Four of these frame the roof of a printer's enclosure, one on each side of a square opening, 1700 x 1700 mm, between the top beams. They carry a hollow plastic sheet of 1694 x 1694 mm, 7.8 kg, nominally 16 mm thick and at most 16.6, centred in the opening. Nothing may stand above the beams' top faces. Each beam's inner face has a slot, centred 27 mm below the top, with a steel bar in it that is tapped M5 at 245 and 735 mm to either side of the beam's middle. The four must meet neatly at the corners, and the sheet needs room to grow when the chamber warms up by about 15 K. At 40 machines a year that makes 160 pieces.

The sheet rests on a ledge and needs a cover over its edge, so I use a channel section extruded in 6063-T6 and coated after sawing and drilling.

The channel is 17.2 mm wide between 2 mm walls. Both lips reach 12 mm into the opening. As the sheet's edge lies 3 mm from the beam, 9 mm of it is held, and 1 mm stays free at the channel's floor on each side; 15 K of warming takes about 0.8 mm of that. The load is small: 7.8 kg over four strips is about 19 N each.

Below the channel the base continues to 36 mm from the top as a flange, with four 5.5 mm holes on the slot's line.

The ends are mitred at 45 degrees. Cut square at 1699 mm, the lips of neighbouring strips would claim the same 11.5 x 11.5 mm corner.

The strip is 1699 mm long over its tips, 0.5 mm short of the beam at each end. At 1700 mm, exactly the opening's width, the coat of about 0.1 mm on each end would make it 0.2 mm too long, and it would jam between the beams. Now about 0.8 mm of play is left once it is coated, and the mitres stand open by less than 1 mm.

The part in OpenSCAD (millimetres):

```openscad
// Roof trim.

$fn = 96;

SIDES = [-1, 1];  // the strip's two ends
CLEAR = 5.5;  // M5
SIZE = 2000;
HALF = SIZE / 2;
PROFILE_W = 150;
OPENING = HALF - PROFILE_W;
TRIM_SLOT = 27;
TRIM_T = 2;
TRIM_DEPTH = 36;
TRIM_LOW = 12;
TRIM_CHANNEL = 17.2;  // coated, it leaves the thickest sheet 0.4 of play
TRIM_LEAD = [0.7, 2.5];  // the lead-in of its lips
TRIM_HOLES = [-735, -245, 245, 735];
END_PLAY = 0.5;  // between each tip and the beam; the coat takes 0.1 of it
TIP = OPENING - END_PLAY;  // from the strip's middle
eps = 0.01;

// A glazing channel with a screw flange: x runs down from the beam's top face, y from its inner face into the opening; the strip lies along z.
module trim_section(face) {
    inner = TRIM_T + TRIM_CHANNEL;
    ease = TRIM_LEAD[0];
    lead = TRIM_LEAD[1];
    polygon([
        [0, 0],
        [TRIM_DEPTH, 0],
        [TRIM_DEPTH, TRIM_T],
        [inner + TRIM_T, TRIM_T],
        [inner + TRIM_T, TRIM_LOW],
        [inner + ease, TRIM_LOW],
        [inner, TRIM_LOW - lead],
        [inner, TRIM_T],
        [TRIM_T, TRIM_T],
        [TRIM_T, face - lead],
        [TRIM_T - ease, face],
        [0, face]
    ]);
}

module trim(length, face) {
    difference() {
        linear_extrude(length, center = true)
            trim_section(face);
        for (z = TRIM_HOLES)
            translate([TRIM_SLOT, -eps, z])
                rotate([-90, 0, 0])
                    cylinder(d = CLEAR, h = TRIM_T + 2 * eps);
    }
}

// The strip, its ends mitred at 45 degrees.
difference() {
    trim(2 * (TIP + eps), TRIM_LOW);
    for (s = SIDES)
        translate([-eps, 0, 0])
            rotate([90, 0, 90])
                linear_extrude(TRIM_DEPTH + 2 * eps)
                    polygon([
                        [-eps, s * (TIP + eps)],
                        [-eps, s * (TIP + 2 * eps)],
                        [TRIM_LOW + eps, s * (TIP + 2 * eps)],
                        [TRIM_LOW + eps, s * (TIP - TRIM_LOW - eps)]
                    ]);
}
```
